In a robot's elbow gearbox, a motor pinion drives a long 15 mm shaft through this wheel. The pinion has 37 teeth of module 2 and 20°, and its axis is 97 mm from the shaft's.

Distances run along the shaft from the front face of its ball bearing. That bearing's inner ring is about 21 mm across, and the wheel must bear on it and on nothing else there. The casting round the bearing ends at 4; its hole is 28 mm wide and the solid face 72. The pinion's teeth lie from 4 to 22. A snap ring in the shaft closes the stack at 21. A key, 5 wide and 14 long, is centred at 10 and stands 2 mm proud.

The wheel turns at up to 2,970 rpm in grease and carries 27 N m at peak, in both directions. We need 1,500 a year.

The centre distance leaves no choice of ratio: 97 mm at module 2 is 97 teeth in all, so the wheel has 60. It is 124 mm over its tips.

The teeth run from 5 to 21 mm, 1 mm off the casting's face and inside the pinion's width at both ends. A boss of 21 mm diameter and 5 mm length reaches back through the casting's hole and touches only the bearing's inner ring. With that boss the wheel is 21 mm long and fills the space up to the snap ring.

At peak the teeth see 27 / 0.060 = 450 N, light for 16 mm of width; wear and noise at 2,970 rpm matter more. So it is hobbed from 42CrMo4, hardened and ground. The bore is 0.03 mm under 15, a press fit, so the wheel cannot rock on its key. The 5 mm keyway is broached right through.

The boss is too weak for a press fit. At the keyway's corners, 9.92 mm from the axis, its wall is only 10.5 - 9.92 = 0.58 mm, and the press fit, at about 100 MPa, would pull on it with some 7.5 x 100 / 0.58 = 1,300 MPa, enough to make it yield or crack. So the boss's bore is opened to 15.2 mm over its 5 mm of length, and only the 16 mm under the teeth grip the shaft.

CAD program (build123d, mm):

```python
"""J6 wheel."""

import math
from typing import NamedTuple
from build123d import *

WAYS = {"+X": (1, 0, 0), "-X": (-1, 0, 0), "+Y": (0, 1, 0), "-Y": (0, -1, 0), "+Z": (0, 0, 1), "-Z": (0, 0, -1)}
ACROSS = {"+X": "+Y", "-X": "-Y", "+Y": "-X", "-Y": "+X", "+Z": "+X", "-Z": "+X"}
CUT = Mode.SUBTRACT


def polar(r, angle):
    return r * math.cos(math.radians(angle)), r * math.sin(math.radians(angle))


LUG_FRONT, LUG_BACK = 128, 113  # the faces of the lower arm's stop lug, in degrees about J2
HEAD_STOP = -34
SLANTS = {name: (0, *polar(1, angle)) for name, angle in (("ahead", LUG_FRONT + 90), ("back", LUG_BACK - 90), ("up", HEAD_STOP + 90))}


def direction(way):
    return WAYS.get(way) or SLANTS[way]


def facing(way, x=0, y=0, z=0):
    return Plane((x, y, z), x_dir=WAYS[ACROSS.get(way, "+X")], z_dir=direction(way))


def ring(d, count):
    return [polar(d / 2, (k + 0.5) * 360 / count) for k in range(count)]


def on(plane, points=((0, 0),), height=0):
    return [tuple(plane.from_local_coords((u, v, height))) for u, v in points]


def tight(d):
    """A bore that is pressed onto a ground shaft of this size."""
    return d - round(0.015 + d / 1000, 3)


class Cut(NamedTuple):
    """A machined feature whose mouths lie at these points and look that way.
    face: stock taken off a round face; flat: off a square one; seat: a bore that fits, with a lead-in; bore: one without; spigot: a pilot left standing;
    hole; sink: a counterbore; groove: for an O-ring, in a face; recess: for a circlip, in a bore; back: stock off the far side of a flange; tap; ream;
    flank: a straight wall, so long, that the side of a cutter leaves."""

    kind: str
    way: str
    at: list
    d: float
    depth: float = 0
    cored: float = 0
    looks: str = ""
    drilled: float = 0


class Motor(NamedTuple):
    flats: float
    length: float
    flange: float
    pilot: float
    circle: float
    screw: int
    shaft: float
    reach: float
    key: float
    boss: float
    boss_height: float
    journal: float
    bearing: float
    socket: float
    rotor: float


STOCK = 3
LEAD = 0.6
SNUG = 0.02  # a bearing's seat is so much under size, N7
PITCH = {3: 0.5, 4: 0.7, 5: 0.8, 6: 1, 8: 1.25, 10: 1.5, 12: 1.75, 16: 2, 20: 2.5, 24: 2}  # M24 is fine
CORE = {3: 2.5, 4: 3.3, 5: 4.2, 6: 5, 8: 6.8, 10: 8.5, 12: 10.2, 16: 14, 20: 17.5, 24: 22}
LARGE = Motor(flats=174, length=240, flange=18, pilot=114.3, circle=200, screw=12, shaft=32, reach=79, key=10, boss=80, boss_height=27, journal=40, bearing=80, socket=40,
              rotor=87)
SMALL = Motor(flats=128, length=135, flange=12, pilot=110, circle=145, screw=8, shaft=24, reach=58, key=8, boss=66, boss_height=16, journal=30, bearing=62, socket=26,
              rotor=74)
SHAFT_SHOULDER = 8
MODULE, BACKLASH = 2, 0.08
TEETH = {"J1": (30, 120), "J4": (25, 75), "J5": (27, 70), "J6": (37, 60)}  # pinion and wheel
KEY_PROUD = 2
BOSS_BORE = 15.2  # clear of the 15 mm shaft: over the keyway the boss is too thin for a press fit
SEALS = {"Pipe seal": (80, 100, 12), "Forearm seal": (60, 75, 8), "Wheel seal": (30, 50, 7), "Tube seal": (30, 42, 7), "Inner shaft seal": (15, 21, 3),
         "Rod wiper": (40, 50, 7), "Fork seal": (60, 80, 7)}  # lip seals: shaft, seat, width
GEARS = {  # teeth, their start and end, length, hub, bore, key width
    "J1 pinion": (TEETH["J1"][0], 103, 131, 131, 52, LARGE.shaft - SNUG / 2, LARGE.key),
    "J1 wheel": (TEETH["J1"][1], 0, 24, 28, 107, 100, 8),
    "J4 pinion": (TEETH["J4"][0], 62, 82, 82, 42, SMALL.shaft - SNUG / 2, SMALL.key),
    "J5 pinion": (TEETH["J5"][0], 37, 59, 59, 42, SMALL.shaft - SNUG / 2, SMALL.key),
    "J6 pinion": (TEETH["J6"][0], 14, 32, 52, 42, SMALL.shaft - SNUG / 2, SMALL.key),
    "J4 wheel": (TEETH["J4"][1], 0, 18, 58, SEALS["Forearm seal"][0], tight(45), 8),
    "J5 wheel": (TEETH["J5"][1], 0, 20, 26, 38, tight(30), 8),
    "J6 wheel": (TEETH["J6"][1], 5, 21, 21, 21, tight(15), 5),
    "Wrist wheel": (45, 0, 15, 18, 21, 15 - SNUG / 2, 5),
}
PINION_MOTORS = {"J1 pinion": LARGE, "J4 pinion": SMALL, "J5 pinion": SMALL, "J6 pinion": SMALL}
DRAW_WASHER_D = {LARGE: 40, SMALL: 30}
DRAW_GAP = 2
PUSH_HOLES = ring(44, 3)  # only the wrist wheel has these; this wheel has none
BEARINGS = {"6002": (15, 32, 9), "6005": (25, 47, 12), "6006": (30, 55, 13), "6009-2RS": (45, 75, 16), "6805": (25, 37, 7), "6820": (100, 125, 13),
            "6911": (55, 80, 13)}


def across(axis, at):
    """The plane square to an axis; outlines on it are (y, z), (x, z) or (x, y)."""
    return {"X": Plane.YZ.offset(at), "Y": Plane.XZ.offset(-at), "Z": Plane.XY.offset(at)}[axis]


def prism(axis, start, end, outline, mode=Mode.ADD, r=0):
    with BuildSketch(across(axis, start)) as section:
        Polygon(*outline, align=None)
        if r:
            fillet(section.vertices(), r)
    extrude(section.sketch, end - start, dir=WAYS["+" + axis], mode=mode)


def disc(axis, start, end, d, centres=((0, 0),), mode=Mode.ADD, bore=0):
    with BuildSketch(across(axis, start)) as section:
        with Locations(*centres):
            Circle(d / 2)
            if bore:
                Circle(bore / 2, mode=CUT)
    extrude(section.sketch, end - start, dir=WAYS["+" + axis], mode=mode)


def slot(axis, start, end, size, centres, turn=0, mode=Mode.ADD):
    with BuildSketch(across(axis, start)) as section:
        with Locations(*centres):
            SlotOverall(*size, rotation=turn)
    extrude(section.sketch, end - start, dir=WAYS["+" + axis], mode=mode)


def block(x0, x1, y0, y1, z0, z1, mode=Mode.ADD, r=0):
    prism("Z", z0, z1, [(x0, y0), (x1, y0), (x1, y1), (x0, y1)], mode, r)


def turned(axis, profile, mode=Mode.ADD, centre=(0, 0, 0)):
    """A profile of (radius, place along the axis), revolved."""
    along, out = Vector(WAYS["+" + axis]), Vector(WAYS["+Y" if axis == "Z" else "-Z"])
    with BuildSketch(Plane(centre, x_dir=out, z_dir=out.cross(along))) as section:
        Polygon(*profile, align=None)
    revolve(section.sketch.faces(), Axis(centre, along), mode=mode)


def drill_point(d, angle=140):
    return d / 2 / math.tan(math.radians(angle / 2))


def drilled_depth(cut):
    return cut.drilled or cut.depth + (2 * PITCH[cut.d] if cut.kind == "tap" else 1 if cut.kind == "ream" else 0)


def cutter(cut, angle):
    """What one feature takes away, with its mouth on z = 0."""
    r, depth, inner = cut.d / 2, cut.depth, cut.cored / 2
    with BuildPart() as tool:
        if cut.kind == "flat":
            block(-r, r, -r, r, 0, STOCK + 1, r=10)
        elif cut.kind == "face":
            disc("Z", 0, STOCK + 1, cut.d, bore=cut.cored)
        elif cut.kind == "spigot":
            turned("Z", [(inner - LEAD, 0), (inner, -LEAD), (inner, -depth), (r, -depth), (r, 0)])
        elif cut.kind == "seat":
            turned("Z", [(0, 0), (r + LEAD, 0), (r, -LEAD), (r, -depth), (0, -depth)])
        elif cut.kind in ("sink", "bore", "recess"):
            disc("Z", -depth, 0, cut.d)
        elif cut.kind == "flank":
            out = facing(cut.way).to_local_coords(Vector(direction(cut.looks)))
            slot("Z", -depth, STOCK, (cut.d + 20, 20), [(10 * out.X, 10 * out.Y)], math.degrees(math.atan2(out.X, -out.Y)))
        elif cut.kind in ("groove", "back"):
            disc("Z", -depth, 0, cut.d, bore=cut.cored)
        else:
            drill = CORE[cut.d] if cut.kind == "tap" else cut.d - 0.5 * (cut.kind == "ream")
            turned("Z", [(0, 0), (drill / 2, 0), (drill / 2, -drilled_depth(cut)), (0, -drilled_depth(cut) - drill_point(drill, angle))])
            disc("Z", -depth, 0, cut.d)
    return tool.part


def machine(cuts, angle=140):
    for cut in cuts:
        tool = cutter(cut, angle).solid()
        add([tool.moved(facing(cut.way, *at).location) for at in cut.at], mode=CUT)


def jig_drill(cuts):
    machine(cuts, 118)


def keyway(d, width, start, end):
    block(0, keyway_top(d), -width / 2, width / 2, start, end, CUT)


def keyway_top(d):
    return round(d) / 2 + KEY_PROUD + 0.1


def half_tooth(module, teeth, r):
    """Half the angle of a 20 degree involute tooth at radius r."""
    pitch, pressure = module * teeth / 2, math.radians(20)
    angle = math.acos(min(pitch * math.cos(pressure) / r, 1))
    return math.degrees((math.pi * module / 2 - BACKLASH) / (2 * pitch) + math.tan(pressure) - pressure - math.tan(angle) + angle)


def draw_seat(motor):
    """How far along a pinion its draw washer lies."""
    return motor.reach - SHAFT_SHOULDER + DRAW_GAP


def gear_blank(name):
    teeth, start, end, length, hub, bore, _ = GEARS[name]
    tip, r, motor = MODULE * (teeth + 2) / 2, bore / 2, PINION_MOTORS.get(name)
    outside = [*([(hub / 2, 0), (hub / 2, start)] if start else []), (tip, start), (tip, end), *([(hub / 2, end), (hub / 2, length)] if end < length else [])]
    if name == "J4 wheel":  # it carries the bearing and seal of the middle shaft; its hub runs in a seal, and bears on the inner ring of its own bearing
        seat, wide, seal = (BEARINGS["6006"][1] - SNUG) / 2, BEARINGS["6006"][2], SEALS["Wheel seal"][1] / 2
        return [*outside[:-1], (hub / 2, length - 5), (hub / 2 - 3, length), (r + LEAD, length), (r, length - LEAD), (r, wide + 10), (seal, wide + 10), (seal, wide + LEAD),
                (seal + LEAD, wide), (seat, wide), (seat, LEAD), (seat + LEAD, 0)]
    if motor and length > draw_seat(motor):
        sink = (DRAW_WASHER_D[motor] + 1) / 2
        return [*outside, (sink, length), (sink, draw_seat(motor)), (r, draw_seat(motor)), (r, LEAD), (r + LEAD, 0)]
    return [*outside, (r + LEAD, length), (r, length - LEAD), (r, LEAD), (r + LEAD, 0)]


def gear_holes(name):
    end = GEARS[name][2]
    return [Cut("hole", "+Z", on(Plane.XY, PUSH_HOLES, end), 7, end + 1)] if name == "Wrist wheel" else []


name = "J6 wheel"

teeth, start, end, length, _, bore, key = GEARS[name]
pitch = MODULE * teeth / 2
root, flank = pitch - 1.25 * MODULE, max(pitch * math.cos(math.radians(20)), pitch - MODULE)
side = [polar(r, half_tooth(MODULE, teeth, r)) for r in (root, flank, pitch, pitch + MODULE + 0.2)]
other = [polar(r, 360 / teeth - half_tooth(MODULE, teeth, r)) for r in (root, flank, pitch, pitch + MODULE + 0.2)]
with BuildSketch() as gap:
    with BuildLine():
        Polyline(side[1], side[0], other[0], other[1])
        ThreePointArc(*side[1:])
        ThreePointArc(*other[1:])
        Line(side[3], other[3])
    make_face()
with BuildPart() as part:
    turned("Z", gear_blank(name))
    disc("Z", 0, start, BOSS_BORE, mode=CUT)  # only the bore under the teeth grips the shaft
    keyway(bore, key, 0, length)
    jig_drill(gear_holes(name))
    extrude([gap.face().moved(Pos(0, 0, start) * Rot(0, 0, k * 360 / teeth)) for k in range(teeth)], end - start, dir=(0, 0, 1), mode=CUT)

result = part.part
```
